Air mattresses and some boats have plug valves: a short tube with a flap behind it that has to be pushed open. Design the tip that fills and empties those with bores of 9.5 to 11.5 mm.

It plugs into a socket at the end of the pump's hose. With the socket's mouth as datum, the bore is 13.7 mm there and narrows evenly to 12.4 mm at 22 mm depth. The rim round the mouth is 15.5 mm across. It must hold by hand pressure alone, come out with a twist, and still grip when both parts have worn a little.

Air passes at about 1.35 litres a second, at up to 0.3 bar, and the tip should add no more than a few hundredths of a bar. It gets dropped, trodden into sand and washed in the sea. The moulds for it should stay simple. We make 50,000 a year.

Both ends can hold by taper, so the nozzle is a single injection moulding with no side cores. HDPE is tough when trodden on and slips enough to twist out.

The shank tapers from 14 to 12.7 mm over 22 mm, the same 6% as the socket. It wedges with its flange still about 4 mm from the socket's mouth, and that distance is the reserve for wear. The flange is 20 mm across and gives the fingers an edge.

The spout runs from 12 mm at its root to 8 mm at its tip over 43 mm. Its end is cut at 57 degrees, so a narrow point reaches the flap first and the opening cannot be covered by it. Because of the slant, the spout is a closed ring only from 9 mm upwards, which still covers the smallest valve.

The bore narrows to about 6 mm at the tip. At full flow that costs roughly 0.01 bar.

The model, in CadQuery:

```python
"""Large nozzle.

Z = 0 is where the shank meets the flange, about 4 mm outside the socket's mouth when wedged. The spout points to +Z.
"""

from math import radians, tan
import cadquery as cq

WALL, DRAFT = 2.5, 0.6
SLOPE = 0.03
SHANK_D, SHANK_L, STOP_D, STOP_T = 14, 22, 20, 2.2
LARGE_TAPER = (12, 8, 43, 57)  # root, tip, length and slant, for plug valves of 9.5 to 11.5 mm


def lean(length):
    """What the draft takes off a side over this length."""
    return length * tan(radians(DRAFT))


def slanted_tip(tip, length, slant):
    height = WALL + length - (tip / 2 - 1.3) * tan(radians(slant))
    plane = cq.Plane(origin=(0, 0, height), xDir=(1, 0, 0), normal=(0, tan(radians(slant)), 1))
    return cq.Workplane(plane).rect(40, 40).extrude(20)


def nozzle(root, tip, length, slant):
    """Taper shank, stop flange and a spout whose slanted tip opens a plug valve's flap."""
    r = SHANK_D / 2 - SLOPE * SHANK_L - 1.2
    outside = [
        (SHANK_D / 2 - SLOPE * SHANK_L, -SHANK_L),
        (SHANK_D / 2, 0),
        (STOP_D / 2, 0.2),
        (STOP_D / 2, STOP_T),
        (root / 2, WALL),
        (tip / 2, WALL + length),
    ]
    bore = [
        (tip / 2 - 1, WALL + length),
        (root / 2 - 1.7, WALL),
        (r - lean(SHANK_L), -1),
        (r, -SHANK_L),
    ]
    return (
        cq.Workplane("XZ")
        .polyline(outside + bore)
        .close()
        .revolve(360, (0, 0, 0), (0, 1, 0))
        .cut(slanted_tip(tip, length, slant))
    )


result = nozzle(*LARGE_TAPER)
```
